A circuit-board conveyor has one fixed rail, 10 mm thick, held up by two of these. Measure from the machine bed (z) and the rail's outer face (y). The rail spans z 26 to 68 and takes M4 screws at x -4 and 36, z 50. The bed has M5 threads at x -4 and 36, 22 mm out from the rail's face. Each one also supports the end of an 8 mm lead screw that runs under the rail at x 32, z 21.5, in a 625 bearing (5 x 16 x 5), and the screw can push toward it with 370 N. Make 400 a year, for clean indoor use.

The rail and the lead screw must keep their places relative to each other, so one piece locates both. It is an L milled from 6061-T6 bar: an upright 60 mm wide and 12 mm thick, and a foot 10 mm high that reaches 30 mm out from the rail. The M5 heads sit on the foot clear of the upright.

The bearing presses into a 15.99 mm seat, 5 mm deep, in the face toward the rail. Behind it the bore narrows to 13 mm, and that shoulder takes the 370 N. The push acts only 11.5 mm above the foot, so bending is slight.

The upright stops at z 62, below the rail's top edge, and leaves the board's path free. Anodising finishes it.

The model, in CadQuery:

```python
"""Rail stand. Here z counts from the floor, and the top of the machine bed is at z 310; y = 0 is the rail's outer face."""

import cadquery as cq

CLEAR = {2: 2.2, 3: 3.4, 4: 4.5, 5: 5.5, 6: 6.6, 8: 9}
LEAD_IN = 0.5
PRESS = 0.01
BED_Z = 295.5
BED = 14.5
BED_TOP = BED_Z + BED
WIDTH_SCREW_OFFSET = 32
WIDTH_SCREW_Z = 331.5
UPRIGHT, UPRIGHT_X, UPRIGHT_TOP = 12, (-14, 46), 372
UPRIGHT_SCREWS = [(-4, 360), (36, 360)]  # x, z
STAND_BOLTS = [(-4, -22), (36, -22)]  # x, y
SMALL_BEARING = (5, 16, 5)

# L-shaped body
part = (
    cq.Workplane("YZ", origin=(UPRIGHT_X[0], 0, 0))
    .polyline([
        (0, BED_TOP),
        (0, UPRIGHT_TOP),
        (-UPRIGHT, UPRIGHT_TOP),
        (-UPRIGHT, BED_TOP + 10),
        (-30, BED_TOP + 10),
        (-30, BED_TOP),
    ])
    .close()
    .extrude(UPRIGHT_X[1] - UPRIGHT_X[0])
)

# Screw holes through the upright
part = part.cut(
    cq.Workplane("XZ").pushPoints(UPRIGHT_SCREWS).circle(CLEAR[4] / 2).extrude(UPRIGHT)
)

# Bolt holes through the foot
part = part.cut(
    cq.Workplane("XY", origin=(0, 0, BED_TOP))
    .pushPoints(STAND_BOLTS)
    .circle(CLEAR[5] / 2)
    .extrude(10)
)

# Bearing seat with its lead-in, and the width screw's passage
width_screw = cq.Workplane("XZ", origin=(WIDTH_SCREW_OFFSET, 0, WIDTH_SCREW_Z))
part = part.cut(width_screw.circle((SMALL_BEARING[1] - PRESS) / 2).extrude(SMALL_BEARING[2]))
part = (
    part.faces(">Y")
    .edges(cq.selectors.NearestToPointSelector((WIDTH_SCREW_OFFSET, 0, WIDTH_SCREW_Z)))
    .chamfer(LEAD_IN)
)
part = part.cut(width_screw.circle(13 / 2).extrude(UPRIGHT))

result = part
```
